Job: take 0.7 W from an image processor on a quadcopter's video board and give it to the air that passes through the body. Quantity: 30,000 a year.

Datum is the board's face, midway between two fixing holes at x ±13.6, y 0; the nose is at -y. Screws of 1.4 mm with 2.7 mm heads go through these holes into posts behind the board. Two dowels, 1.65 across, stand 2 mm proud at x ±19.4, y 0.

The processor is 8 x 8 x 0.9 mm, centred at (0, -3.3). A soft pad lies on it and needs a flat surface 2.15 above the board. From y 4.7 toward the tail there are a radio can 1.9 high and a card socket 1.4 high.

Stay between y -15 and +18, and within 8 mm of the board. Mass matters, as everything here flies.

Aluminium spreads heat well for its mass, and at this volume a progressive die makes the part without any machining. I use 0.5 mm 5052-H32, which takes the tight bends; their inside radius equals the thickness.

A 17 x 22 mm plate lies 2.15 mm above the board. It offers 374 mm² on each face against the chip's 64. With both faces in moving air at an assumed 40 W/m² K, 0.7 W warms it by about 23 K, which is to be tested. It passes over the radio can with 0.25 mm to spare.

A foot steps down to the board on each side. It is 5.4 mm wide, so 1.8 mm of metal stays beside each 1.8 mm screw hole. The same screws clamp foot and board.

Half-round notches in the feet's ends, 1.8 mm across, drop over the dowels and hold the plate square while the screws go in.

The model, in CadQuery:

```python
"""Heat spreader. A plate over the image processor, on two stepped feet; origin between the side posts."""

import cadquery as cq

POSTS = [(-13.6, -1.7), (13.6, -1.7), (0, -18.9), (0, 19)]
BOARD_HOLE = 1.8
VIDEO_HALF = 19.4
DOWEL_NOTCH = 1.8
PROCESSOR_SIZE = (8, 8, 0.9)
THERMAL_PAD_SIZE = (8, 8, 1.5)
THERMAL_PAD_SQUEEZE = 0.25
SPREADER_T, SPREADER_R, SPREADER_W, SPREADER_YS, SPREADER_FOOT_W, SPREADER_SPAN = 0.5, 0.5, 17, (-15, 7), 5.4, 2 * VIDEO_HALF
SPREADER_STEP_X, SPREADER_CORNERS = 10.2, (1.5, 1)  # corners of the plate, and of the feet
SPREADER_RISE = PROCESSOR_SIZE[2] + THERMAL_PAD_SIZE[2] - THERMAL_PAD_SQUEEZE

t, step, tip, rise, post = SPREADER_T, SPREADER_STEP_X, SPREADER_SPAN / 2, SPREADER_RISE, POSTS[1]
inner, outer = SPREADER_R, SPREADER_R + t

side = (
    cq.Workplane("XZ")
    .moveTo(0, rise)
    .lineTo(step - t - inner, rise)
    .tangentArcPoint((inner, -inner))
    .lineTo(step - t, outer)
    .tangentArcPoint((outer, -outer))
    .lineTo(tip, 0)
    .lineTo(tip, t)
    .lineTo(step + inner, t)
    .tangentArcPoint((-inner, inner))
    .lineTo(step, rise + t - outer)
    .tangentArcPoint((-outer, outer))
    .lineTo(0, rise + t)
    .close()
    .extrude(SPREADER_SPAN, both=True)
    .mirror("YZ", union=True)
)

feet = (
    cq.Workplane("XY")
    .rect(SPREADER_SPAN, SPREADER_FOOT_W)
    .extrude(rise + t)
    .edges("|Z")
    .fillet(SPREADER_CORNERS[1])
)
plan = (
    cq.Workplane("XY")
    .moveTo(0, sum(SPREADER_YS) / 2 - post[1])
    .rect(SPREADER_W, SPREADER_YS[1] - SPREADER_YS[0])
    .extrude(rise + t)
    .edges("|Z")
    .fillet(SPREADER_CORNERS[0])
    .union(feet)
)
holes = (
    cq.Workplane("XY")
    .pushPoints([(-post[0], 0), (post[0], 0)])
    .circle(BOARD_HOLE / 2)
    .extrude(rise + t)
)
notches = (
    cq.Workplane("XY")
    .pushPoints([(-tip, 0), (tip, 0)])
    .circle(DOWEL_NOTCH / 2)
    .extrude(rise + t)
)

result = side.intersect(plan).cut(holes).cut(notches)
```
